- Inner race of a planet gear's needle bearing.
- It also has to hold gear, loose needles and washers together while they slide sideways into the carrier, before the pin goes in.
- Pin: 6.01 mm, pushed through afterwards.
- Carrier walls: 18.2 apart.
- Planet: 16 wide, ground bore 17.004.
- Needles: 18 loose ones, 2.5 × 15.8, with 0.004 of play in all.
- Thrust washers, one at each end: bore 10.1, outside 24, 1 thick. They should leave the planet 0.1 of end float.
- Load 2.2 kN at about 1,040 rpm, double in a stop. Grease for life.
- 4,500 a year.

Loose needles fall inward unless something fills the middle. This bush does that, so the whole planet goes into the carrier as one set and the pin only has to pass through a plain bore.

The race is 12 mm in diameter: the planet's bore less two needles and the play. At each end a 10 mm spigot, 1 mm long, centres the washer, so the pin touches neither needles nor washers. The race between the spigots is 16.05 mm long, so the washers can't pinch the planet. The washers can part as far as the walls, though, so walls 18.2 mm apart give the planet an end float of 18.2 − 2 − 16 = 0.2 mm, twice what is asked. The carrier's designer is therefore asked to bring the walls to 18.1 mm apart, which leaves 18.1 − 2 − 16 = 0.1 mm. The whole bush is 18.05 mm and slides between those walls with 0.05 mm to spare. It fits between walls 18.2 mm apart too, but there the float stays at 0.2 mm.

Needles need a hard race, so it is 100Cr6, turned from bar, hardened through, and ground on race and bore. The bore is 6.01 mm, a push fit that adds no play. Its 0.5 mm chamfers lead the pin in.

CAD program (CadQuery, mm):

```python
"""Planet bush. The needles' inner race. It keeps them in the planet and centres both washers; the pin goes through it and touches neither."""

import cadquery as cq

EDGE = 0.3
LEAD_IN = 0.5
CLOSE_FIT = 0.01  # what the pin (m6) measures over its nominal 6
GEAR_W = 16
PIN_D = 6
RACE_D, BUSH_BORE = 12, PIN_D + CLOSE_FIT  # the needles close round the race but for 0.3; the bush is a push fit on its pin
WASHER_SEAT_D = 10
WASHER_T = 1
END_FLOAT = 0.1
BUSH_L = GEAR_W + END_FLOAT / 2 + 2 * WASHER_T  # the walls, which are asked to come to 18.1 apart, set the planet's float; half of it is left for the bush to slide in

race = (
    cq.Workplane("XY", origin=(0, 0, WASHER_T))
    .circle(RACE_D / 2)
    .extrude(BUSH_L - 2 * WASHER_T)
    .edges("%CIRCLE")
    .chamfer(EDGE)
)

bush = (
    cq.Workplane("XY")
    .circle(WASHER_SEAT_D / 2)
    .extrude(BUSH_L)
    .edges("%CIRCLE")
    .chamfer(EDGE)
    .union(race)
    .faces(">Z")
    .workplane()
    .hole(BUSH_BORE)
    .faces("<Z or >Z")
    .edges(cq.selectors.RadiusNthSelector(0))
    .chamfer(LEAD_IN)
)

result = bush
```
